A valve box is screwed down on a thin plastic skin, and the skin must not carry the screws' preload. Please design the threaded anchor that sits under each corner.

The skin is 4.3 mm thick with a 12.4 mm hole; allow 0.1 mm for a glue line on its underside. Under some corners there is a pocket in foam, 28 mm across and 15 mm deep. The box is a 66 mm thick aluminium block, and an M6 x 80 screw passes right through it, so 14 mm of screw stands out underneath. The block should rest on the anchors and not touch the skin.

The box weighs about 15 kg on four anchors. At 3 g in handling that is 110 N each; screw preload is about 6 kN. It lives in sea water and can't be reached once the float is closed. Quantity: 48 a year.

Once closed in, this piece can't be replaced, so it is stainless 316, turned in one setting and tapped M6 right through.

A 12 mm neck passes the skin and stands 0.5 mm proud. The block pulls down on that end, metal to metal, and the preload closes between block and thread without squeezing the plastic. With a 0.3 mm chamfer, and a 6.6 mm screw hole in the block, about 68 mm² bears, so 6 kN gives 88 MPa.

The flange is 26 mm across and 6 mm thick, and fits the 28 mm pocket. Its glued ring is about 410 mm², so 110 N pulls on the bond with only 0.3 MPa. The whole boss is 10.9 mm long, all of it thread, and the screw's last 3 mm run out below it.

The part in build123d (millimetres):

```python
"""Box boss."""

from functools import cache
from build123d import *

SKIN = 4.3
BOND = 0.1  # glue line
BOSS_D = 12
BOSS_FLANGE = (26, 6)
BOSS_PROUD = 0.5
UP = (Align.CENTER, Align.CENTER, Align.MIN)
CUT = Mode.SUBTRACT


def rod(d, z0, z1, mode=Mode.ADD):
    with Locations((0, 0, min(z0, z1))):
        Cylinder(d / 2, abs(z1 - z0), align=UP, mode=mode)


def rims(part, *rings):
    """The round edges on the z axis that have one of these (diameter, height)."""
    return [e for e in part.edges().filter_by(GeomType.CIRCLE) if any(abs(2 * e.radius - d) < 0.01 and (e.arc_center - Vector(0, 0, z)).length < 0.01 for d, z in rings)]


@cache
def make_box_boss():
    """Bonded inside the skin; the valve block is drawn down on its end, metal to metal."""
    neck = BOSS_PROUD + SKIN + BOND
    with BuildPart() as boss:
        rod(BOSS_D, 0, -neck)
        rod(BOSS_FLANGE[0], -neck, -neck - BOSS_FLANGE[1])
        chamfer(rims(boss, (BOSS_D, 0)), 0.3)
        rod(6, 0, -neck - BOSS_FLANGE[1], CUT)
    return boss.part


result = make_box_boss()
```
